A drone's back has a narrow slot along its spine, which this piece fills with a translucent red line. It has no lamp of its own.

Datum: centre of the slot, level with the outer surface.

- Slot: 2.6 mm wide, 25.2 mm long, straight sides, corners rounded by about 1 mm.
- Inside the cover, a flat seat of 6 by 29 mm surrounds the slot, 1.8 mm below the datum.
- The piece goes in from inside, before the body is closed.
- It must not drop in when a finger presses on it with 10 N.
- Below the seat there are 5 mm of free height.
- Outdoor use in dry weather; 60,000 a year.

Red polycarbonate passes light and withstands a knock, and at 60,000 a year it is injection moulded. The visible bar is 2.4 by 25 mm, which leaves 0.1 mm a side in the slot at the tip and 0.07 mm at the flange, where the bar is widest, and stands 0.3 mm proud of the back.

A flange of 5.4 by 28 mm, 1.1 mm thick, lies against the inner seat. It stops the strip from coming out through the slot and gives the glue a face. Outside the slot about 86 mm² remain, so a 10 N push loads the glue with 10/86 = 0.12 MPa.

The bar tapers by 0.7 degrees a side from the flange to its tip. The mould parts at the flange, so no parting line crosses the visible face.

CAD program (FreeCAD, mm):

```python
"""Light strip."""

import math
import FreeCAD as App
import Part
from FreeCAD import Vector

DRAFT = 0.7
STRIP_LENGTH = 25
STRIP_WIDTH = 2.4
STRIP_SEAT = -1.8


def tan(degrees):
    return math.tan(math.radians(degrees))


def outline(points, blend):
    """A closed wire through points in space; blend is how far each corner is rounded off."""
    corners = []
    for k, p in enumerate(points):
        ways = points[k - 1] - p, points[(k + 1) % len(points)] - p
        corners.append([p + w * (min(blend, 0.45 * w.Length) / w.Length) for w in ways])
    edges = []
    for k, p in enumerate(points):
        curve = Part.BezierCurve()
        curve.setPoles([corners[k][0], p, corners[k][1]])
        edges.append(curve.toShape())
        edges.append(Part.LineSegment(corners[k][1], corners[(k + 1) % len(points)][0]).toShape())
    return Part.Wire(edges)


def centred(size, z):
    x, y = size[0] / 2, size[1] / 2
    return [Vector(-x, -y, z), Vector(x, -y, z), Vector(x, y, z), Vector(-x, y, z)]


def prism(size, root, tip, draft, blend):
    """A drafted prism along z: the outline holds at its tip and grows toward its root."""
    growth = 2 * abs(tip - root) * tan(draft)
    grown = (size[0] + growth, size[1] + growth)
    rings = [outline(centred(grown, root), blend), outline(centred(size, tip), blend)]
    return Part.makeLoft(rings, True, True)


strip = prism((STRIP_WIDTH, STRIP_LENGTH), STRIP_SEAT, 0.3, DRAFT, 1.1)

# flange
flange = Part.makeBox(5.4, STRIP_LENGTH + 3, 1.1, Vector(-5.4 / 2, -(STRIP_LENGTH + 3) / 2, STRIP_SEAT - 1.1))
flange = flange.makeFillet(1, [e for e in flange.Edges if e.BoundBox.ZLength > 1])

result = strip.fuse(flange).removeSplitter()
Part.show(result)
```
